Please design the right-hand door of a pair that closes a bay under a solar cell stringer. It sits flush with the frame and opens by hand to 138°. Indoor use.

Datum: right post's side face, sill top; depths from the frame's front.
- **Opening:** 545 mm high; left door's edge 560.5 mm from the post, its back 22 mm deep. The post's front edge is rounded to 6 mm radius.
- **Hinge pins:** up from the sill and down from the rail, 23 mm from the post and 10 mm deep. Shoulders: 8 mm diameter, 3 mm long; heads 13 mm. The upper head carries the door; both pins go in from behind.
- **Magnetic catch:** on the sill, 499 to 619 mm from the post, 30 mm high, its face 22 mm deep. It is also the guard lock: it holds each door with 500 N while powered, and with 30 N without. Its coded door switch needs an actuator on each door.
- **Latch:** snap-in, 19 x 62 mm cut-out at about half height. Its cam turns 22.4 mm deep, reaches 65 mm sideways and hooks behind the left door.

Quantity: 120 a year.

A shallow steel tray with a plate for the lock does this job once it has the switch's actuator: 554 x 542.5 x 22 mm, laser-cut from 1.5 mm DC01, folded on the brake and powder coated. No dedicated tool is needed for 120 a year, and steel gives the magnetic catch something to pull on.

Without a plate, the catch meets only the 1.5 mm edges of the rims, about 120 mm². Even saturated at 2 T they hold no more than 1.6 N/mm² x 120 mm² = 190 N of the 500 N, so the door can be pulled open under power. So an 8 mm steel plate, 55 x 27 mm, is welded into the lower free corner, flush with the rims' back edges. Over its 1485 mm² the 500 N come to 0.34 N/mm², about a fifth of that limit. Its back and the rims' edges beside it are kept free of powder and weld beads, which would hold the plate off the lock. The switch's actuator is not drawn: it must be fixed where the lock's data sheet puts it, and the plate cut out round it.

The 22 mm rims stiffen the sheet. They reach back to the catch and end 0.4 mm in front of the latch cam. They stop 3 mm short of the corners, clear of one another. The open back leaves room to screw in the hinge pins.

The top and bottom rims are the hinge: each has an 8.3 mm hole for the 8 mm shoulder, 20 mm from the door's edge. The rounded front corner then swings at 21.4 mm, inside the 23 mm to the post.

The latch cut-out is centred 48 mm from the free edge. The cam then overlaps the other door by 65 - 48 - 3.5 = 13.5 mm.

The part in OpenSCAD (millimetres):

```openscad
// Wide latch door.

$fn = 96;

SHEET = 1.5;
DOOR_HIGH = 542.5;
DOOR_DEEP = 22;
WIDE_DOOR = 554;
PIVOT_X = 20;
PIVOT_Y = 10;
LATCH_IN = 48;
LATCH_Z = 273;
LATCH_HOLE = [19, 62];
PIVOT_HOLE = 8.3;
LOCK_PLATE = [55, 8, 27];  // steel, welded in; its back stays bare

eps = 0.01;

// Area from floor to top, with its two floor corners rounded to radius r.
module trough(low, high, floor, top, r) {
    hull() {
        for (u = [low + r, high - r])
            translate([u, floor + r]) circle(r);
        translate([low, floor + r]) square([high - low, top - floor - r]);
    }
}

// Section of a sheet of thickness t with both sides bent up, with inside radius t.
module folded(low, high, floor, top, t) {
    difference() {
        trough(low, high, floor, top, 2 * t);
        trough(low + t, high - t, floor + t, top + eps, t);
    }
}

// A tray about its pivot, hung at the right.
module door_leaf(wide) {
    x0 = PIVOT_X - wide;
    x1 = PIVOT_X;
    face = -PIVOT_Y;
    rim = DOOR_DEEP - PIVOT_Y;
    relief = 2 * SHEET;

    difference() {
        union() {
            // face with the left and right flanges
            translate([0, 0, relief])
                linear_extrude(DOOR_HIGH - 2 * relief)
                    folded(x0, x1, face, rim, SHEET);
            // face with the bottom and top flanges
            translate([x1 - relief, 0, 0])
                rotate([0, -90, 0])
                    linear_extrude(wide - 2 * relief)
                        folded(0, DOOR_HIGH, face, rim, SHEET);
            // plate for the lock, in the lower free corner
            translate([x0 + SHEET - eps, rim - LOCK_PLATE[1], SHEET - eps])
                cube([LOCK_PLATE[0] + eps, LOCK_PLATE[1], LOCK_PLATE[2] + eps]);
        }

        // pivot holes
        translate([0, 0, -eps])
            cylinder(d = PIVOT_HOLE, h = DOOR_HIGH + 2 * eps);

        // latch hole
        translate([x0 + LATCH_IN - LATCH_HOLE[0] / 2, face - eps, LATCH_Z - LATCH_HOLE[1] / 2])
            cube([LATCH_HOLE[0], -face + eps, LATCH_HOLE[1]]);
    }
}

door_leaf(WIDE_DOOR);
```
